One gearmotor swings the delivery robot's rear wheel arms. Design what holds it to the chassis.

Use the motor's axis and mounting face as datum. The motor is 90 mm across behind that face. It has a 50 mm pilot 3 mm high and four M5 threads on a 76 mm circle, at 45 degrees to the horizontal. A flat vertical cross plate stands 46.5 mm ahead of the axis, square to the mounting face. Its two M5 clearance holes are 30 mm above and below the axis, 4 mm in front of the mounting face.

A torque limiter, 40 mm across, begins 4 mm from the motor's face and turns just past the bracket. On the side away from the cross plate, the pinion meshes with a gear that starts 9.5 mm from the motor's face. The pinion's pitch radius is 22.5 mm, and 20 N m at most gives 889 N at the teeth.

Dry, inside the chassis, 60 a year.

The tooth force must not shift the gear centres, so this is a question of stiffness. I take a flat 8 mm plate of 6061, laser-cut, then bore the pilot and mill the foot so that the axis stands exactly 46.5 mm from the cross plate. A bent angle would leave that distance to the bend.

The 889 N acts 49 mm behind the forward motor screws: 44 N m there. Across an 84 mm high plate, less the screw holes, that is about 6 MPa, so it hardly moves.

The foot is the plate's own edge, with two M5 threads 10 mm deep in the middle of its thickness. Set 60 mm apart, the worse one carries about 830 N.

The limiter starts inside the plate's thickness, within the 50 mm bore, and its nearby gear leaves no room for proud heads. The four motor screws therefore have button heads, 2.75 mm high, sunk in 10 mm counterbores, 3 mm deep. Cap heads, 5 mm high, would stand 2 mm proud and hit the gear. The free corners are rounded to 14 mm.

The part in CadQuery (millimetres):

```python
"""Motor bracket."""

import cadquery as cq

CLEAR = {3: 3.4, 4: 4.5, 5: 5.5, 6: 6.6}
PITCH = {3: 0.5, 4: 0.7, 5: 0.8, 6: 1, 8: 1.25}
TAP_DRILL, TAP_ROOM = {3: 2.5, 4: 3.3, 5: 4.2, 6: 5, 8: 6.8}, 4  # the drill goes so many pitches deeper than the thread
CAP_THREAD = 10
MOTOR_PILOT = 50
MOTOR_SCREW_R = 38
MODULE = 1.5
PIVOT_TEETH, PINION_TEETH, CROSS_TEETH, MOTOR_TEETH = 60, 20, 60, 30  # 3:1 after 2:1
CROSS_X = MODULE * (PIVOT_TEETH + PINION_TEETH) / 2
ROCKER_MOTOR_X = CROSS_X + MODULE * (CROSS_TEETH + MOTOR_TEETH) / 2
PLATE = 8
CROSS_PLATE_X = (-68, 178, 407)
BRACKET_SCREW = 30

BRACKET_FOOT = CROSS_PLATE_X[1] - PLATE / 2 - ROCKER_MOTOR_X
FOOT_SCREWS = [(s * BRACKET_SCREW, 0) for s in (-1, 1)]

bracket = (
    cq.Workplane("XY", origin=(-42, 0, 0))
    .box(BRACKET_FOOT + 42, 84, PLATE, centered=(False, True, False))
    .edges("|Z and <X")
    .fillet(14)
    .faces(">Z")
    .workplane(origin=(0, 0, PLATE))
    .hole(MOTOR_PILOT)
    .polarArray(MOTOR_SCREW_R, 45, 360, 4)
    .cboreHole(CLEAR[5], 10, 3)
    .faces(">X")
    .workplane(origin=(BRACKET_FOOT, 0, PLATE / 2))
    .pushPoints(FOOT_SCREWS)
    .hole(5, CAP_THREAD)
    .pushPoints(FOOT_SCREWS)
    .hole(TAP_DRILL[5], CAP_THREAD + TAP_ROOM * PITCH[5])
)

result = bracket
```
